A cable box rides on a robot's lifting carriage, and an energy chain comes down onto it with seven cables. This piece closes the box above and carries the chain's moving end. Datum: the middle of the box in plan; x to the right, y to the rear.

The box measures 222 × 190 mm outside. Its walls are 3 mm sheet, folded at the left rear corner with an outside radius of 6 mm, and its front lies against a thicker plate. The chain's end stands at x −4, y 45.6. Its cable way is 124 × 39 mm, to be filled by a rubber seal, and its two feet have screw holes for M6 at 164 × 26 mm. Chain and cables pull with less than 100 N in any direction as the carriage moves. There is dust, and little room for a spanner inside the box. One per robot, twelve a year.

The chain's feet need threads, because nobody can hold nuts inside the box. That settles the thickness: 6 mm S235 gives an M6 screw one diameter of thread, where the 3 mm of the walls would give half.

The outline is the box's own 222 × 190 mm, with one corner rounded by 6 mm to follow the fold. The plate lies on the walls' edges, so its own edge is flush and can be sealed all round when it is joined.

The opening repeats the chain's cable way, 124 × 39 mm with 5 mm corners, so that cables drop straight through and the seal has an even edge to grip. Behind it 30 mm of plate is left, which keeps the rear edge stiff.

Everything is a flat contour with four holes. Laser cutting does it in one go, and only the threads remain.

The part in FreeCAD (millimetres):

```python
"""Box top."""

import math
import FreeCAD as App
import Part
from FreeCAD import Vector

Z, O = Vector(0, 0, 1), Vector(0, 0, 0)
COLUMN_Y = -100
COLUMN_DEPTH = 480
COLUMN_REAR = COLUMN_Y + COLUMN_DEPTH / 2
LUG_REAR = 298
BOX_LEFT = -262
BOX_RIGHT = -40
BOX_REAR = 398
BOX_TOP = 1245
BOX_T = 3
BOX_PLATE_T = 10
BOX_END_T = 6
BOX_FRONT = COLUMN_Y + LUG_REAR
BOX_IN = BOX_FRONT + BOX_PLATE_T
CARRIER = (47, 45, 140, 27, (2, 6, 12))
CARRIER_SIDE = 8
CARRIER_SLAT = 3
CARRIER_X = -155
CARRIER_OFF = 27
CARRIER_RISE = 54
CARRIER_FOOT = 24
bend_radius = lambda size: size[0] / 2 / math.sin(math.pi / 2 / size[4][1])
CARRIER_START = Vector(CARRIER_X, COLUMN_REAR + CARRIER_OFF, BOX_TOP + CARRIER_RISE + CARRIER[0] * (CARRIER[4][2] - CARRIER[4][0]))
CARRIER_DROP = Vector(CARRIER_X, CARRIER_START.y + 2 * bend_radius(CARRIER), 0)


def corners(centre, wide, high):
    return [centre + Vector(a * wide / 2, b * high / 2, 0) for a in (-1, 1) for b in (-1, 1)]


def shifted(points, by):
    return [p + by for p in points]


def holes(points, way, d, depth):
    """Holes into a face that looks along way."""
    return [Part.makeCylinder(d / 2, depth, p, -way) for p in points]


def rounded(wide, high, radius, thick, at):
    block = Part.makeBox(wide, high, thick, at - Vector(wide / 2, high / 2, 0))
    return block.makeFillet(radius, [e for e in block.Edges if e.BoundBox.ZLength > thick / 2])


BOX_MID = Vector((BOX_LEFT + BOX_RIGHT) / 2, (BOX_IN + BOX_REAR) / 2, 0)
BOX_WIDE, BOX_DEEP = BOX_RIGHT - BOX_LEFT, BOX_REAR - BOX_IN
CARRIER_FEET = corners(O, CARRIER[2] + CARRIER_FOOT, 26)
CARRIER_WAY = (CARRIER[2] - 2 * CARRIER_SIDE, CARRIER[1] - 2 * CARRIER_SLAT)


def box_end():
    x, y = BOX_WIDE / 2, BOX_DEEP / 2
    plate = Part.makeBox(BOX_WIDE, BOX_DEEP, BOX_END_T, Vector(-x, -y, 0))
    corner = Vector(-x, y, BOX_END_T / 2)
    return plate.makeFillet(2 * BOX_T, [e for e in plate.Edges if e.CenterOfMass.distanceToPoint(corner) < 0.01])


top = box_end()
top = top.cut(rounded(*CARRIER_WAY, 5, BOX_END_T, CARRIER_DROP - BOX_MID))
for hole in holes(shifted(CARRIER_FEET, CARRIER_DROP - BOX_MID), -Z, 6, BOX_END_T):
    top = top.cut(hole)

result = top
Part.show(result)
```
